A dial carries perfume bottles in loose pucks, 80 x 90 mm, whose pockets are open to the outside. This guide stands still beside the dial and keeps the pucks in as it steps clockwise, 40 times a minute. Heights count from the fixed table it stands on, radii from the dial's axis. The dial's edge is at radius 365, its top 30 mm high, and the pucks ride on that top; their corners reach radius 369.5 when they are home. A puck may arrive up to 5 mm short of home. Posts on the table begin at radius 407. Three alike pieces, each covering 105 degrees, close the arc from entry to exit, so 60 are needed a year. Perfume may splash on them.

The guide only has to nudge light pucks, so I want a plastic that slides well and ignores ethanol. HDPE plate, 40 mm thick, is routed to an arc. In thirds, the arcs nest in the plate far better than one large ring would.

Plain HDPE is not safe here, though. The pucks rub it and charge it, and a spark from it can light perfume vapour. So the plate is a static-dissipative HDPE with a surface resistance below 10^9 ohm, filled with carbon black, which perfume can't wash out. It costs more than plain HDPE. It must touch bare metal on the earthed table, and its path to earth is measured once it is screwed down.

The inner radius is 370, which leaves the puck corners 0.5 mm. The outer radius is 400, clear of the posts. At 40 mm high, the guide holds the lowest 10 mm of each puck.

The leading end starts 8 mm further out and comes in over 3 degrees, about 19 mm, so it pushes a late puck home. All three pieces have this ramp, which also forgives a small step at the joints.

Each piece has three screw holes. They are 10.1 mm through, with a 17 mm counterbore that leaves a 10 mm floor. Steel sleeves fit there and carry the pull of M6 screws, so the plastic does not creep loose.

The model, in CadQuery:

```python
"""Outer guide, of static-dissipative HDPE, earthed through the table under it."""

import math

import cadquery as cq

POCKET_T = 10
LIMITER_D = 10
LIMITER_RIM = 16
GUIDE_R = (370, 400)
GUIDE_H = 40
GUIDE_ARC = 105
GUIDE_SCREWS = (8, 52.5, 97)
GUIDE_RAMP = (3, 8)


def polar(angle, radius):
    """A place about the dial's axis."""
    a = math.radians(angle)
    return (-radius * math.sin(a), -radius * math.cos(a))


guide = (
    cq.Workplane("YZ")
    .moveTo(-sum(GUIDE_R) / 2, GUIDE_H / 2)
    .rect(GUIDE_R[1] - GUIDE_R[0], GUIDE_H)
    .revolve(GUIDE_ARC - 0.1, (0, 0), (0, -1))
)

ramp = [
    polar(0, GUIDE_R[0] - 5),
    polar(GUIDE_RAMP[0], GUIDE_R[0] - 5),
    polar(GUIDE_RAMP[0], GUIDE_R[0]),
    polar(0, GUIDE_R[0] + GUIDE_RAMP[1]),
]
guide = guide.cut(cq.Workplane("XY").polyline(ramp).close().extrude(GUIDE_H))  # pushes a puck home in its pocket

holes = [polar(a, sum(GUIDE_R) / 2) for a in GUIDE_SCREWS]
guide = (
    guide.copyWorkplane(cq.Workplane("XY", origin=(0, 0, GUIDE_H)))
    .pushPoints(holes)
    .cboreHole(LIMITER_D + 0.1, LIMITER_RIM + 1, GUIDE_H - POCKET_T)
)

result = guide
```
